To swing its contacts, each pole of a three-pole breaker is driven by a pair of cranks on a common steel shaft, a hexagon 17 mm across flats. Between the pair lies an insulating link 10 mm thick, on a 6 mm pin 31 mm from the shaft's axis, and a corner of the hexagon points at that pin. The pair may be 19 mm wide over all, which is the length of the pin between its head and its clip. The shaft turns 29° in about 30 ms; if one pole jams, its link takes the mechanism's whole effort, 350 N × 58 mm / 19.5 mm = 1,040 N, shared by two cranks. With six cranks in a breaker, 24,000 are made a year.

A flat plate is enough, because the link pulls in the crank's own plane. At 24,000 a year a blanking die pays, and S235 blanks cleanly and welds to the shaft.

The thickness follows from the pin. Two cranks of 4 mm, set 18.8 mm wide over all, leave 10.8 mm for the 10 mm link, 0.4 mm to each side. A jammed pole then presses each pin hole with 520 / (6 × 4) = 22 MPa, far below the steel's yield.

The hexagonal hole has 0.05 mm of play and sets the crank's angle by itself, so the welder's jig only has to space the cranks along the shaft. A hub of 16 mm radius leaves 6 mm of steel outside the hexagon's corners, and the end of 7 mm radius leaves 4 mm round the pin. Straight tangents join the two. The pin holes are drilled and reamed after welding, through both cranks at once, so that heat can't put them out of line. Zinc plating follows, together with the shaft.

The model, in FreeCAD:

```python
"""Pole crank."""

import math

import FreeCAD as App
import Part
from FreeCAD import Vector


def polar(centre, radius, angle):
    return centre + Vector(radius * math.cos(math.radians(angle)), radius * math.sin(math.radians(angle)), 0)


def heading(start, end):
    return math.degrees(math.atan2(end.y - start.y, end.x - start.x))


RUN = 0.05
PIN_D = 6
SHAFT_AF = 17
CRANK_R = 31
CRANK_HUB_R = 16
CRANK_END_R = 7
CRANK_T = 4


def limb(start, start_r, end, end_r):
    """Two round ends and the tangents between them."""
    along = heading(start, end)
    spread = math.degrees(math.acos((start_r - end_r) / start.distanceToPoint(end)))
    left = [polar(start, start_r, along + spread), polar(end, end_r, along + spread)]
    right = [polar(start, start_r, along - spread), polar(end, end_r, along - spread)]
    outline = [
        Part.LineSegment(right[0], right[1]),
        Part.Arc(right[1], polar(end, end_r, along), left[1]),
        Part.LineSegment(left[1], left[0]),
        Part.Arc(left[0], polar(start, start_r, along + 180), right[0]),
    ]
    return Part.Face(Part.Wire([edge.toShape() for edge in outline]))


def shaft_seat():
    """The hexagon in an arm, with a corner towards the arm's end."""
    corner_r = (SHAFT_AF + RUN) / 2 / math.cos(math.radians(30))
    corners = [polar(Vector(0, 0, 0), corner_r, 60 * i) for i in range(6)]
    return Part.Face(Part.makePolygon(corners + corners[:1]))


def make_pole_crank():
    """A pair drives each pole."""
    pin_at = Vector(CRANK_R, 0, 0)
    crank = limb(Vector(0, 0, 0), CRANK_HUB_R, pin_at, CRANK_END_R).extrude(Vector(0, 0, CRANK_T))
    crank = crank.cut(shaft_seat().extrude(Vector(0, 0, CRANK_T)))
    return crank.cut(Part.makeCylinder(PIN_D / 2, CRANK_T, pin_at))


result = make_pole_crank()
Part.show(result)
```
